- Holds a plastic cover over the feed rolls of a welding head. Operators undo it whenever they change rolls, often in gloves, and sometimes it has stuck.
- The cover is 11.5 mm thick at the screw, with a 6.6 mm hole and a flat outer face.
- Behind it the aluminium housing has an M6 thread, 13 mm deep, in a hole 17 mm deep.
- Room for the head: 26 mm across; in front nothing stands in the way of a hand, a screwdriver or the screw as it comes out.
- Load: only the cover's weight and vibration. Finger torque is about 1 N m.
- Surroundings: welding dust and damp workshop air.
- Two per head, 400 a year.

Gloved fingers need something to hold, so the head is 20 mm across and 12 mm high. A slot 2 mm wide and 2 mm deep across its top takes a screwdriver when the thread has stuck.

One newton metre on M6 gives about 830 N. Spread under the 20 mm head that is some 3 MPa, which the plastic cover bears without a washer.

The shank is 22 mm long. It passes 11.5 mm of cover and leaves 10.5 mm in the housing, 1.75 times the diameter, which suits an aluminium thread that is used often. It stays short of the thread's 13 mm depth, so the head always seats first.

The screw is turned in one piece from free-cutting steel bar and zinc-plated against damp. Its end has a 0.7 mm chamfer to find the thread.

The part in build123d (millimetres):

```python
"""Cover screw."""

from build123d import *

LEAD, EDGE = 0.5, 0.3  # chamfers: lead-ins, broken edges
COVER_SCREW_HEAD = (20, 12)
COVER_SCREW_L = 22
COVER_SCREW_SLOT = (2, 2)
DOWN = (Align.CENTER, Align.CENTER, Align.MAX)


def section(*corners):
    """Half section about Z through corners (diameter, z); a third number chamfers that corner."""
    points = []
    for before, corner, after in zip(corners[-1:] + corners[:-1], corners, corners[1:] + corners[:1]):
        a, here, b = (Vector(c[0] / 2, c[1]) for c in (before, corner, after))
        points += [here + (other - here).normalized() * corner[2] for other in (a, b)] if corner[2:] else [here]
    with BuildSketch(Plane.XZ) as sketch:
        Polygon(*points, align=None)
    return sketch.sketch


d, t = COVER_SCREW_HEAD
with BuildPart() as part:
    revolve(section((0, t), (d, t, LEAD), (d, 0, EDGE), (6, 0), (6, -COVER_SCREW_L, 0.7), (0, -COVER_SCREW_L)), Axis.Z)
    with Locations((0, 0, t)):
        Box(d, *COVER_SCREW_SLOT, align=DOWN, mode=Mode.SUBTRACT)

result = part.part
```
